This part closes the rear of a small touch-screen case and carries the case on its bracket. Datum: middle of the case's rear rim; x right, y up, z toward the viewer.
- The case opening is 84 × 56.5 mm, with 2 mm corner radii.
- A display board, 1.6 thick, has its rear face at z = 5.8 and 2.6 mm holes at (±38, ±24). In front of it the case has posts for 2.2 mm tapping screws, driven from the rear.
- The board must be held without play.
- A ribbon cable with a plug 13 mm wide enters at (−27, −23).
- A steel bracket, 20 wide and 2.66 thick, lies flat on the rear, with 3.4 mm holes at (−10.1, −6) and (−10.1, 8) for M3 × 6 screws.
- A finger may press with 10 N at x = 25.
- Annual number: 1,500.

Plate, posts and screw seats come out of one mould, so I make the back in ABS, 2 mm thick. It is 83.6 × 56.1 mm, which leaves 0.2 mm all round in the opening.

Four 7 mm posts rise to z = 5.8 and press the board against the case's own posts. One set of four screws thus holds back, board and case together. The screw heads sink into 4.8 mm recesses, below the rear face.

M3 threads cut in ABS would wear, so two 8 mm bosses take metal inserts behind the bracket's holes. They end at z = 5, 0.8 mm short of the board. A 10 N press at x = 25 tips the case over the bracket's edge, 25 mm away. The screws stand 10 mm beyond that edge, so they hold 25 N, or about 13 N on each insert.

A 14 × 4 mm slot lets the ribbon's plug through. All holes and posts point the same way, so the mould needs no slides.

CAD program (build123d, mm):

```python
"""Screen back."""

import math
from build123d import *

DRAFT = 0.5
WALL = 2
INNER_R = 0.6
BOARD_T = 1.6
INSERT_D = 4
INSERT_BOSS = 8
CASE_W, CASE_H, CASE_D, CASE_R, CASE_TILT, CASE_AT = 88, 60.5, 14, 4, 30, (91.6, -17.6, 48.2)
BEZEL_T = 2.5
DISPLAY_GLASS = (60, 43, 3.8)
DISPLAY_HOLES = (76, 48)
DISPLAY_Z = CASE_D - BEZEL_T - 0.3 - DISPLAY_GLASS[2] - BOARD_T  # the bezel stays clear of the touch film
CASE_SEAT, RIBBON_SLOT = 2.5, (-27.3, -23, 14, 4)  # the ribbon's plug passes the slot
HANGER_X = 81.5
HANGER_BOSS_Y, HANGER_BOSS_H = (-6, 8), 5


def post(d, z0, z1, at=(0, 0)):
    """A round boss or core pin that is d across at z0 and narrows toward z1."""
    height = abs(z1 - z0)
    return Solid.make_cone(d / 2, d / 2 - height * math.tan(math.radians(DRAFT)), height, Plane((*at, z0), z_dir=(0, 0, z1 - z0)))


CASE = Plane(CASE_AT, (1, 0, 0), (0, -math.cos(math.radians(CASE_TILT)), math.sin(math.radians(CASE_TILT))))
HANGER_BOSSES = [(HANGER_X - CASE.origin.X, y) for y in HANGER_BOSS_Y]
CASE_SCREWS = [(x * DISPLAY_HOLES[0] / 2, y * DISPLAY_HOLES[1] / 2) for y in (-1, 1) for x in (-1, 1)]

with BuildPart() as back:
    with BuildSketch():
        RectangleRounded(CASE_W - 2 * WALL - 0.4, CASE_H - 2 * WALL - 0.4, CASE_R - WALL)
        with Locations(RIBBON_SLOT[:2]):
            RectangleRounded(*RIBBON_SLOT[2:], INNER_R, mode=Mode.SUBTRACT)
    extrude(amount=WALL, taper=DRAFT)
    for at in CASE_SCREWS:
        add(post(7, WALL, DISPLAY_Z, at))
        add(post(2.6, CASE_SEAT, DISPLAY_Z, at), mode=Mode.SUBTRACT)
        add(post(4.8, 0, CASE_SEAT, at), mode=Mode.SUBTRACT)
    for at in HANGER_BOSSES:
        add(post(INSERT_BOSS, WALL, HANGER_BOSS_H, at))
        add(post(INSERT_D, 0, HANGER_BOSS_H, at), mode=Mode.SUBTRACT)

result = back.part
```
